- The crossing of wing and left boom on a drone; it holds both in line and takes the removable outer wing.
- Datum: main spar axis, 380 mm from the aircraft's centre. The wing rises outward at 2°.
- Spars: 25 mm, and 10 mm at 70 mm behind.
- Boom: 44 mm tube, axis 13.3 mm below the main spar, rising 1.2° toward the tail. A 16 × 2 mm carbon strip, 129 mm long, reinforces it just over the spar.
- Wing chord 370 mm at the inboard joint (65 mm in), 338 mm at the outboard one (172 mm out); leading edges 169 and 134 mm ahead.
- The outer wing's 22 mm spar slides into the main spar; an M4 screw from below, 140 mm out, locks it.
- A 12 mm connector sits in the outboard face, 35 mm back.
- Four 6.5 mm motor cables and a 2.5 mm tail lead come through the wing from inboard and enter the boom by a slot 39 mm ahead. Two 2.5 mm leads cross between boom and strip, 18 mm behind, to the connector.
- A fairing joins 135 mm behind. A 53 mm sleeve on the boom meets the front end, 182 mm ahead.
- Boom loads: 66 N up, 594 mm ahead and 468 mm behind.
- 30 a year.

Wing and boom cross here at slightly different angles, and both must be bonded true. One sintered PA12 piece holds all the bores in relation to each other, so no jig has to.

- Spar and boom bores have 0.15 mm a side for glue.
- Ribs stand 31 mm to each side of the boom, and 2 mm cross walls join them in front of and behind the main spar. This box ties boom and spars together.
- The carbon strip lies in a bed that bonds it to the boom and to the skin. Over the spar the bed is open, and the strip lies on the spar itself.
- The outboard wall is 3 mm thick, because the removable wing bears on it and the connector is bonded into it.
- An 11 mm boss takes an M4 insert for the lock screw, which is undone at every transport.
- Skins are 0.9 mm.

The part in FreeCAD (millimetres):

```python
"""Left nacelle, drawn as the right one and mirrored at the end.

x runs aft, z up. Outboard is +y as drawn, and -y once mirrored. Over the boom's middle (y = 0) the main spar's axis lies at x = 810, z = 487.8.
Spans are counted from the aircraft's centre.
"""

import math
import FreeCAD as App
import Part
from FreeCAD import Vector

LEFT, RIGHT = -1, 1
SIDES = (LEFT, RIGHT)
SKIN = 0.8
FAIRING_WALL = 0.9
RIB, FLANGE, BULKHEAD = 1.4, 2, 4
BOND = 0.15  # glue line, and play a side in printed bores
WING_LEAD, WING_TRAIL, WING_HINGE = (595, 0.147), (1007.5, 0.012), (911, 0.05)
WING_THICK, WING_BIAS = 0.11, 0.16
WING_Z, DIHEDRAL = 472, 2
ROOT_END = 315
WING_JOINT = 552
SPAR_X = 810
SPAR_H = 2.5
SPAR_D = 25
REAR_SPAR_X = 880
REAR_SPAR_D = 10
WING_LOCK, LOCK_SEAT = 520, -17  # span and depth of the screw that pins the outer wing
LEAD_X = 835
LOOM_X = 770
CROSSING = (828, 13.6)  # where the outer wing's leads pass between the boom and its cap
PLUG_D = 12
BOOM_Y, BOOM_Z, BOOM_RISE = 380, 462, 1.2
BOOM = [(628, 27, 443.5, 497.5, 470.5), (760, 27.5, 445, 502, 473.5), (900, 28, 447, 509, 478), (1026, 28, 448, 513, 480.5),
        (1226, 28, 452, 517, 484.5), (1386, 28, 456, 520, 488), (1506, 27.5, 461, 522, 491), (1646, 26, 467, 522, 494),
        (1740, 23.5, 471, 520, 495), (1800, 20.5, 474, 517, 495.5), (1878, 14.5, 480, 512, 496), (1890, 10, 484, 508, 496)]
BOOM_FULLNESS = (2.2, 2.2)
NACELLE_X = 628
BOOM_SEAM = 945
BOOM_TUBE_D = 44
BOOM_CAP, BOOM_CAP_SPAN, BOOM_CAP_Z = (16, 2), (745, 875), 26.2  # strip that bridges the notch for the main spar
FRONT_X = 216


def through(rows, x):
    """The row at x, on curves that pass through the given rows and never overshoot them."""
    k = min(max(sum(r[0] <= x for r in rows) - 1, 0), len(rows) - 2)
    rate = lambda i, j: (rows[i + 1][j] - rows[i][j]) / (rows[i + 1][0] - rows[i][0])

    def slope(i, j):
        p, q = rate(max(i - 1, 0), j), rate(min(i, len(rows) - 2), j)
        return 2 * p * q / (p + q) if p * q > 0 else 0

    h = rows[k + 1][0] - rows[k][0]
    t = min(max((x - rows[k][0]) / h, 0), 1)
    return [(1 + 2 * t) * (1 - t) ** 2 * rows[k][j] + t * (1 - t) ** 2 * h * slope(k, j) + t * t * (3 - 2 * t) * rows[k + 1][j]
            + t * t * (t - 1) * h * slope(k + 1, j) for j in range(1, len(rows[0]))]


def stations(rows, x0, x1, count):
    """Places from x0 to x1 that lie closer where the outline is steep."""
    fine = [x0 + (x1 - x0) * k / 600 for k in range(601)]
    sizes = [through(rows, x) for x in fine]
    run = [0]
    for a, b in zip(sizes, sizes[1:]):
        run.append(run[-1] + math.hypot(fine[1] - fine[0], max(abs(v - u) for u, v in zip(a, b))))
    return [x0, *(fine[sum(r <= run[-1] * k / count for r in run)] for k in range(1, count)), x1]


def clamped_spline(points, start, end):
    """A smooth cubic through the points, one unit of parameter apart, with the given derivatives at its ends."""
    n = len(points) - 1
    shares, ways = [0], [start]
    for i in range(1, n):
        shares.append(1 / (4 - shares[-1]))
        ways.append(((points[i + 1] - points[i - 1]) * 3 - ways[-1]) * shares[-1])
    ways.append(end)
    for i in range(n - 1, 0, -1):
        ways[i] = ways[i] - ways[i + 1] * shares[i]
    before = [p - w * (1 / 3) for p, w in zip(points, ways)]
    after = [p + w * (1 / 3) for p, w in zip(points, ways)]
    poles = [points[0], after[0]] + [after[i] * 2 - before[i + 1] for i in range(1, n)] + [before[n], points[n]]
    curve = Part.BSplineCurve()
    curve.buildFromPolesMultsKnots(poles, [4] + [1] * (n - 1) + [4], [float(k) for k in range(n + 1)], False, 3)
    return curve.toShape()


def oval(x, half, low, high, mid, fullness):
    """A rounded section at x: half to each side, from low to high, widest at mid."""
    edges = []
    for side in SIDES:
        points = []
        for k in range(13):
            c, s = math.sin(k * math.pi / 12), -math.cos(k * math.pi / 12)
            n, reach = (fullness[0], high - mid) if s > 0 else (fullness[1], mid - low)
            r = (abs(c) ** n + abs(s) ** n) ** (-1 / n)
            points.append(Vector(x, side * half * r * c, mid + reach * r * s))
        way = Vector(0, side * half * math.pi / 12, 0)
        edges.append(clamped_spline(points, way, way * -1))
    return Part.Wire(edges)


def section(rows, fullness, x, inset=0.0):
    """The section of a body of rows at x, inset square to its skin."""
    near = [(through(rows, x + inset * k / 4), inset * math.sqrt(1 - k * k / 16)) for k in (range(-4, 5) if inset > 0 else [0])]
    return oval(x, min(r[0] - w for r, w in near), max(r[1] + w for r, w in near), min(r[2] - w for r, w in near), through(rows, x)[3], fullness)


def boom(x0, x1, inset=0.0):
    sections = [section(BOOM, BOOM_FULLNESS, x, inset) for x in stations(BOOM, x0, x1, 5)]
    return Part.makeLoft(sections, True, False, False, 8)


def block(x=(-3000, 3000), y=(-3000, 3000), z=(-3000, 3000)):
    return Part.makeBox(x[1] - x[0], y[1] - y[0], z[1] - z[0], Vector(x[0], y[0], z[0]))


def rod(d, start, end):
    way = Vector(end) - Vector(start)
    return Part.makeCylinder(d / 2, way.Length, Vector(start), way)


def moved(shape, place):
    return shape.transformed(place.toMatrix())


def at(line, s):
    return line[0] + line[1] * s


def half_thick(s, x):
    """Half the thickness of a NACA four-digit section, with a trailing edge thick enough to print."""
    chord = at(WING_TRAIL, s) - at(WING_LEAD, s)
    f = max(x - at(WING_LEAD, s), 0) / chord
    return 5 * WING_THICK * chord * (0.2969 * math.sqrt(f) - 0.126 * f - 0.3516 * f ** 2 + 0.2843 * f ** 3 - 0.1015 * f ** 4) + 0.4 * f


def foil(s, wall=0.0):
    """The section at span s; with a wall, the room inside it."""
    lead, trail = at(WING_LEAD, s), at(WING_TRAIL, s)
    u0, u1 = (math.sqrt(2.5 / (trail - lead)), math.sqrt(1 - 13 / (trail - lead))) if wall else (0, 1)
    sides, curves = [], []
    for side in (1, -1):
        def point(u):
            x = lead + (trail - lead) * u * u
            return Vector(x, s, side * half_thick(s, x) * (1 + side * WING_BIAS))

        points = []
        for u in (u0 + (u1 - u0) * k / 12 for k in range(13)):
            way = point(u + 1e-4) - point(u)
            way.normalize()
            points.append(point(u) + Vector(way.z, 0, -way.x) * (side * wall))
        curve = Part.BSplineCurve()
        curve.interpolate(Points=points, Parameters=[float(k) for k in range(13)])
        sides.append(points)
        curves.append(curve.toShape())
    edges = [curves[0], Part.makeLine(sides[0][-1], sides[1][-1]), curves[1]]
    if wall:
        edges.append(Part.makeLine(sides[1][0], sides[0][0]))
    return Part.Wire(edges)


def panel(s0, s1, wall=0.0):
    return Part.makeLoft([foil(s, wall) for s in (s0, s1)], True, True)


def ribs(places):
    return [block(y=(s - RIB / 2, s + RIB / 2)) for s in places]


def rib_holes(places, spans, reach=RIB):
    """Lightening slots through the ribs, which also let leads pass and the powder out."""
    holes = []
    for s in places:
        for x0, x1 in spans(s):
            high = 1.15 * min(half_thick(s, x0), half_thick(s, x1))
            if x1 - x0 > high + 2 and high > 4:
                z = WING_BIAS * half_thick(s, (x0 + x1) / 2)
                slot = block((x0, x1), (s - reach, s + reach), (z - high / 2, z + high / 2))
                corners = [e for e in slot.Edges if e.BoundBox.YLength > reach]
                holes.append(slot.makeFillet(0.45 * high, corners))
    return holes


def wing_spans(s):
    return [(at(WING_LEAD, s) + 22, LOOM_X - 32), (max(LOOM_X - 24, at(WING_LEAD, s) + 22), SPAR_X - 17), (SPAR_X + 17, REAR_SPAR_X - 11), (REAR_SPAR_X + 11, at(WING_HINGE, s) - 16)]


def boom_point(x):
    return Vector(x, 0, BOOM_Z + (x - FRONT_X) * math.tan(math.radians(BOOM_RISE)))


def insert_hole(d, mouth, inward, depth=5.5):
    return rod(d + 1, mouth, Vector(mouth) + Vector(inward) * depth)


def spar_rod(d, x, s0, s1, h=SPAR_H):
    return rod(d, (x, s0, h), (x, s1, h))


def rear_spar_rod(d, s0, s1):
    return spar_rod(d, REAR_SPAR_X, s0, s1, SPAR_H - 0.5)


def tube_bore(x0, x1):
    return rod(BOOM_TUBE_D + 2 * BOND, boom_point(x0), boom_point(x1))


def bulkheads(places, thick=BULKHEAD):
    return [block((x - thick / 2, x + thick / 2)) for x in places]


# x along the boom's axis, and true at the main spar
BOOM_FRAME = App.Placement(boom_point(SPAR_X), App.Rotation(Vector(0, 1, 0), -BOOM_RISE)) * App.Placement(Vector(-SPAR_X, 0, 0), App.Rotation())
STUB = App.Placement(Vector(0, -BOOM_Y, WING_Z), App.Rotation(Vector(1, 0, 0), DIHEDRAL))  # the wing, seen from the middle of the right boom
STUB_RIBS = (BOOM_Y - 31, BOOM_Y + 31, 470)


def make_right_nacelle():
    x0, x1 = NACELLE_X, BOOM_SEAM
    inboard, outboard, _ = STUB_RIBS
    half, (cross_x, cross_z) = BOOM_CAP[0] / 2 + BOND, CROSSING

    room = moved(panel(ROOT_END + RIB, WING_JOINT - 3, SKIN + 0.1), STUB)
    room = room.fuse(boom(x0 + BULKHEAD, x1, FAIRING_WALL))
    room = room.common(block((0, x1 - FLANGE)))
    room = room.cut([moved(rib, STUB) for rib in ribs(STUB_RIBS)])
    between = moved(block(y=(inboard, outboard)), STUB)
    room = room.cut([wall.common(between) for wall in bulkheads((BOOM_CAP_SPAN[0] - 3, 900), FLANGE)])
    bed = block(BOOM_CAP_SPAN, (-half - 1, half + 1), (18, 60)).cut(block(y=(-half, half), z=(BOOM_CAP_Z - BOND, 70)))  # joins the boom to its cap and to the skin
    room = room.cut(moved(bed, BOOM_FRAME))
    room = room.cut(moved(rod(11, (SPAR_X, WING_LOCK, -30), (SPAR_X, WING_LOCK, SPAR_H - 6)), STUB))

    nacelle = moved(panel(ROOT_END, WING_JOINT), STUB)
    nacelle = nacelle.common(block((0, x1)))
    nacelle = nacelle.fuse(boom(x0, x1))
    nacelle = nacelle.fuse(moved(rod(11, (SPAR_X, WING_LOCK, LOCK_SEAT), (SPAR_X, WING_LOCK, 0)), STUB))
    nacelle = nacelle.cut(room)
    nacelle = nacelle.cut(tube_bore(x0 - 1, x1 + 1))
    nacelle = nacelle.cut(moved(block((BOOM_CAP_SPAN[1] + 1, x1 + 2), (-half, half), (BOOM_CAP_Z - BOND, BOOM_CAP_Z + BOOM_CAP[1] + BOND)), BOOM_FRAME))
    nacelle = nacelle.cut(moved(block((SPAR_X - 6, SPAR_X + 6), (-half, half), (0, BOOM_CAP_Z)), BOOM_FRAME))  # there the cap lies on the spar itself
    nacelle = nacelle.cut([moved(hole, STUB) for hole in rib_holes((ROOT_END + RIB / 2, STUB_RIBS[2]), wing_spans)])
    nacelle = nacelle.cut([moved(hole, STUB) for hole in rib_holes((inboard, outboard), lambda s: [(LOOM_X - 24, SPAR_X - 15), (SPAR_X + 17, REAR_SPAR_X - 11)], 1)])
    nacelle = nacelle.cut([moved(way, STUB) for way in (spar_rod(SPAR_D + 2 * BOND, SPAR_X, 0, WING_JOINT + 1), rear_spar_rod(REAR_SPAR_D + 2 * BOND, 0, WING_JOINT + 1),
                                                        spar_rod(PLUG_D + 2 * BOND, LEAD_X + 10, WING_JOINT - 5, WING_JOINT + 1),
                                                        block((cross_x - 3.5, cross_x + 3.5), (BOOM_Y - 12, BOOM_Y + 12), (cross_z - 5, cross_z + 2.4)))])
    nacelle = nacelle.cut(moved(insert_hole(4, (SPAR_X, WING_LOCK, LOCK_SEAT), (0, 0, 1), 12), STUB))
    return nacelle.removeSplitter()


result = make_right_nacelle().mirror(Vector(0, 0, 0), Vector(0, 1, 0))
Part.show(result)
```
